Cooling air rises through gaps 10 wide between the layers of a transformer coil, at its front and rear. Something has to hold those gaps open while covered aluminium strip is wound taut over them, and for the life of the coil.

- The coil is 274 high, end collars included, and the part stands upright in the gap.
- Clamping blocks press on both ends of the coil directly above and below it. They must bear on the collars and turns alone, even after the coil has settled by 0.5.
- Block as little of the air and of the strip's surface as you can.

Hot spots reach 220 °C, and the coil is varnished and baked. It sits between live layers, so no metal. Quantity: 108,000 a year.

At this number a ready-made section that only needs sawing is the natural choice: pultruded glass polyester of a 220 °C class, with its fibres along the stick. It insulates and stays stiff in the heat.

The section is a dogbone, 10 deep to set the gap. Its two heads are 10 wide and 2 thick, so the taut strip lies on a flat face. At the head's edge, though, the strip turns off toward the coil's corner. A sharp edge would bend it there by up to 33° and could cut its paper, so the section's four outer edges are rounded to 1, which leaves the flat face 8 wide. Between the heads the stick narrows to a waist of 5. That gives the air 20 of the 100 mm² that a square bar would block, though the heads still cover nearly 10 of the strip's surface, as hardly any air gets in under the rounded edges.

It is 268 long, 3 short of the coil at each end. Settling of 0.5 does not use that up, so the blocks never press on the stick.

The part in CadQuery (millimetres):

```python
"""Duct stick."""

import cadquery as cq

winding_h = 250
margin = 12
coil_h = winding_h + 2 * margin
duct = 10
stick_w = 10
stick_waist, stick_head, stick_flank = 5, 2, 2
stick_edge_r = 1  # the taut strip turns off over the heads' outer edges, and a sharp one could cut its paper
stick_end = 3  # the stick ends this far short of the collars' outer faces, so that the blocks bear on collars and turns alone
stick_l = coil_h - 2 * stick_end
stick_corner = [(stick_waist / 2, duct / 2 - stick_head - stick_flank), (stick_w / 2, duct / 2 - stick_head), (stick_w / 2, duct / 2)]
dogbone = [(i * x, j * y) for i, j in ((1, 1), (-1, 1), (-1, -1), (1, -1)) for x, y in stick_corner[::i * j]]

stick = cq.Workplane("XY").polyline(dogbone).close().extrude(stick_l)
stick = stick.faces("<Y or >Y").edges("|Z").fillet(stick_edge_r)

result = stick
```
